- One of two crosswise members that keep a cleaning robot's side rails upright; this one stands just ahead of the drive motors.
- Measured from the centreline (y) and the floor (z).
- Side rails: inner faces at y = ±236; their lower edge is at about z = 77 here.
- A horizontal plate lies on top, underside at z = 175. A lengthwise rib on the centreline passes below, its top at z = 145.
- Load: each wheel carries up to 1,226 N, 85 mm outside its rail. Half of that moment, 52 N m, comes into each end of this member.
- A squeegee arm 49 mm wide, centred at z = 48, swings 30 degrees each way from a pivot 46 mm ahead. It needs y = ±57.
- Motor leads, 9 mm thick, pass at y = ±83, z about 127.
- Nothing may hang lower than z = 30.
- 200 a year; splashed with dirty water.

The wheels try to fold the rails inward, so this member works in bending from end to end. A flat plate on edge is stiff that way: 4 mm S235, laser cut, welded in and powder coated with the frame.

The weakest section is the web over the arch, 30 mm high between rib and top plate. 52,000 N mm / (4 × 30² / 6) = 87 MPa, well below the steel's 235.

The arch is 284 mm wide and rises to z = 145. That clears the swinging arm with plenty to spare and lets both motor leads through under the web. Its upper corners have 25 mm radii, where the web turns into the legs.

The ends meet the rails from z = 88 to 175, which gives 87 mm of weld height and stays above the rails' lower edge. The legs slope in from there and end at z = 40.

The part in build123d (millimetres):

```python
"""Bulkhead. Holds the rails upright against the wheels' load. The squeegee's arm swings in its arch."""

import math
from build123d import *

PLATE = 4
RAIL_Y = 240
CROSS_Z = 179
BULKHEAD_X = (-64, 71)
BULKHEAD_LOW = 40
BULKHEAD_ARCH = 145
SWING_X = -110
ARM_Y = 19.5
ARM_T = 5
SWING = 30
BUFFER = (26, 20, 6)
AFT = (1, 0, 0)


def outline(points, plane=Plane.XY):
    """A polygon; a third number rounds that corner."""
    with BuildSketch(plane) as sketch:
        Polygon(*[p[:2] for p in points], align=None)
        for x, y, r in (p for p in points if len(p) > 2):
            fillet(sketch.vertices().sort_by_distance((x, y, 0))[0], r)
    return sketch.sketch


ARCH_Y = (ARM_Y + ARM_T + BUFFER[2] + (BULKHEAD_X[1] + PLATE - SWING_X) * math.sin(math.radians(SWING))) / math.cos(math.radians(SWING))
arch = BULKHEAD_ARCH
corner = 25

y, top = RAIL_Y - PLATE, CROSS_Z - PLATE
half = [(y, top), (y, 88), (ARCH_Y + 34, BULKHEAD_LOW, 12), (ARCH_Y, BULKHEAD_LOW, 4), (ARCH_Y, arch, corner)]
with BuildPart() as bulkhead:
    extrude(outline([*half, *((-p[0], *p[1:]) for p in half[::-1])], Plane.YZ), PLATE, dir=AFT)

result = bulkhead.part
```
